Two gearmotors, a circuit board and a battery box meet at this carrier in the middle of a 215 g desk robot. Take x from the centre plane, y back from the board's front face and z up from its lower edge. The gearboxes bear at x ±7.3; each has a 3 mm peg, 2.5 long, at y 14.8, z 19.7, and two 2.9 mm tapping screws at y 6.05 and 23.55, z 40.3, which reach 6.6 mm in.

The board's back is at y 1.6 and needs support when plugs are pushed in. The box's face is at y 27.1. Its 2.6 mm tapping screws come through at z 27 and 49, x 0, and reach 6.6 mm in, with a 2.5 mm locating hole at x 4.8 beside each, 1.4 deep. Two leads climb each side. They come up near y 10.5, in front of the pegs and as close as 2.3 mm to the centre plane. From z 31.7 to 37.7 two ribs on each gearbox, which reach in to x ±3.9, hold them at y 14.8, between 4.4 and 7.3 mm from that plane. A stalled wheel twists its gearbox with 0.078 N m. Yearly: 5,000.

The loads are small and the places many, so this is a moulding: a 1.6 mm web in the centre plane with bosses out to both gearboxes. ABS keeps its shape and takes tapping screws.

Three bosses, 6 mm across, run the full 14.6 mm. One has a 3.1 mm hole for the gearboxes' pegs, the others 2.3 mm holes for their screws. The screws from both sides share a hole and end 1.4 mm apart. Against 78 N mm, two screws 17.5 mm apart carry about 78 / 17.5 = 4.5 N each.

A flange 14 mm wide lies on the box. Two bosses behind it take the box's screws, and a 2.4 mm peg beside each sets the position. Two feet reach forward to the board's back. The thin web leaves the leads their way up on both sides.

The mould parts in mid-web, so the long bosses draw freely. One slide forms the flange's face, with its pegs and holes. The roots of the flange, the bosses and the lower foot have 0.8 mm fillets.

The part in CadQuery (millimetres):

```python
"""Motor mount. Its x, y and z are the brief's y, z and x. A gearbox is screwed to each end of its bosses, and its flange to the battery box."""

import math
import cadquery as cq

AXLE_Y, AXLE_Z = 14.8, 19.7
FINE_DRAFT = 0.5
PILOT_PLAY = 0.1
BOARD_T = 1.6
CASE_W = 22.4
CROSS_X = 20.6
CROSS_APART = 17.5
PILOT_D = 3
MOUNT_W, MOUNT_WALL, MOUNT_Z0, MOUNT_Z1, MOUNT_BOSS_D = 14.6, 1.6, 7.8, 53, 6
MOUNT_FLANGE_W, MOUNT_FOOT_LONG = 14, 5.4  # the flange lies on the battery box, two feet on the board's back
MOUNT_SCREW_ZS, MOUNT_SCREW_D, MOUNT_SCREW_LONG = (27, 49), 2.6, 8
MOUNT_FILLET = 0.8
MOUNT_PEG_X, MOUNT_PEG_D = 4.8, 2.4  # a peg beside each screw locates the mount in the box's floor
CROSS_SCREW_D = 2.9
BOX_Y = 27.1
BOX_FLOOR = 1.4


def tan(degrees):
    return math.tan(math.radians(degrees))


def drafted(diameter, length, start=(0, 0, 0), direction=(0, 0, 1)):
    """A moulded hole or pin, of this diameter at half its length. It narrows from its start."""
    wide, narrow = [(diameter + side * length * tan(FINE_DRAFT)) / 2 for side in (1, -1)]
    return cq.Solid.makeCone(wide, narrow, length, cq.Vector(*start), cq.Vector(*direction))


def screw_hole(diameter, length, start, direction):
    """A drafted hole with a countersunk mouth at its start."""
    mouth = cq.Solid.makeCone(diameter / 2 + 0.4, diameter / 2, 0.4, cq.Vector(*start), cq.Vector(*direction))
    return cq.Workplane(obj=drafted(diameter, length, start, direction)).union(mouth)


front, cross = AXLE_Y - CASE_W / 2, AXLE_Z + CROSS_X
seats = [(AXLE_Y + side * CROSS_APART / 2, cross) for side in (-1, 1)]

boss = (
    cq.Workplane(obj=drafted(MOUNT_BOSS_D, MOUNT_W / 2))
    .union(drafted(MOUNT_BOSS_D + 2 * MOUNT_FILLET + 0.2, MOUNT_WALL / 2))
    .edges(cq.selectors.RadiusNthSelector(1))  # where the boss meets its base
    .fillet(MOUNT_FILLET)
)

web = (
    cq.Workplane("XY")
    .polyline([(front, MOUNT_Z0), (BOX_Y, MOUNT_Z0), (BOX_Y, MOUNT_Z1), (AXLE_Y, MOUNT_Z1), (front, cross)])
    .close()
    .extrude(MOUNT_WALL / 2, taper=FINE_DRAFT)
)
flange = (
    cq.Workplane("XY", origin=(BOX_Y, (MOUNT_Z0 + MOUNT_Z1) / 2, 0))
    .rect(2 * MOUNT_WALL, MOUNT_Z1 - MOUNT_Z0)
    .extrude(MOUNT_FLANGE_W / 2, taper=FINE_DRAFT)
)
half = web.union(flange)
for foot_y in (MOUNT_Z0 + MOUNT_WALL / 2, cross):
    foot = (
        cq.Workplane("XY", origin=(BOARD_T + MOUNT_FOOT_LONG / 2, foot_y, 0))
        .rect(MOUNT_FOOT_LONG, MOUNT_WALL)
        .extrude(MOUNT_FLANGE_W / 2, taper=FINE_DRAFT)
    )
    half = half.union(foot)

web_low, web_high = MOUNT_WALL / 2 - 0.01, MOUNT_WALL / 2 + 0.01
flange_root = cq.selectors.BoxSelector(
    (BOX_Y - MOUNT_WALL - 0.1, AXLE_Z, web_low), (BOX_Y - MOUNT_WALL + 0.1, cross, web_high)
)
foot_root = cq.selectors.BoxSelector(
    (front + 0.1, MOUNT_Z0 + 0.1, web_low), (BOARD_T + MOUNT_FOOT_LONG + 0.1, AXLE_Z, web_high)
)
half = half.edges(flange_root + foot_root).fillet(MOUNT_FILLET)

for x, y in [(AXLE_Y, AXLE_Z), *seats]:
    half = half.union(boss.translate((x, y, 0)))
half = half.cut(cq.Workplane("YZ", origin=(BOX_Y, 0, 0)).rect(200, 200).extrude(10))
for places, diameter in (([(AXLE_Y, AXLE_Z)], PILOT_D + PILOT_PLAY), (seats, 0.8 * CROSS_SCREW_D)):
    for x, y in places:
        half = half.cut(screw_hole(diameter, MOUNT_W / 2, (x, y, MOUNT_W / 2), (0, 0, -1)))

mount = half.union(half.mirror("XY"))
screw_boss_r = MOUNT_SCREW_D + 0.1
for y in MOUNT_SCREW_ZS:
    mount = mount.union(
        cq.Workplane("YZ", origin=(BOX_Y, y, 0)).circle(screw_boss_r).extrude(-(MOUNT_SCREW_LONG + 1))
    )
# the screw bosses' roots, on the web and the flange
boss_roots = [
    cq.selectors.BoxSelector(
        (AXLE_Y, y - screw_boss_r, -screw_boss_r), (BOX_Y - MOUNT_WALL / 2, y + screw_boss_r, screw_boss_r)
    )
    for y in MOUNT_SCREW_ZS
]
mount = mount.edges(boss_roots[0] + boss_roots[1]).edges("not %CIRCLE").fillet(MOUNT_FILLET)

for y in MOUNT_SCREW_ZS:
    mount = mount.cut(screw_hole(0.8 * MOUNT_SCREW_D, MOUNT_SCREW_LONG - 0.4, (BOX_Y, y, 0), (-1, 0, 0)))
    mount = mount.union(
        cq.Workplane("YZ", origin=(BOX_Y, y, MOUNT_PEG_X)).circle(MOUNT_PEG_D / 2).extrude(BOX_FLOOR - 0.1)
    )
mount = mount.faces(">X").edges().chamfer(0.3)

result = mount
```
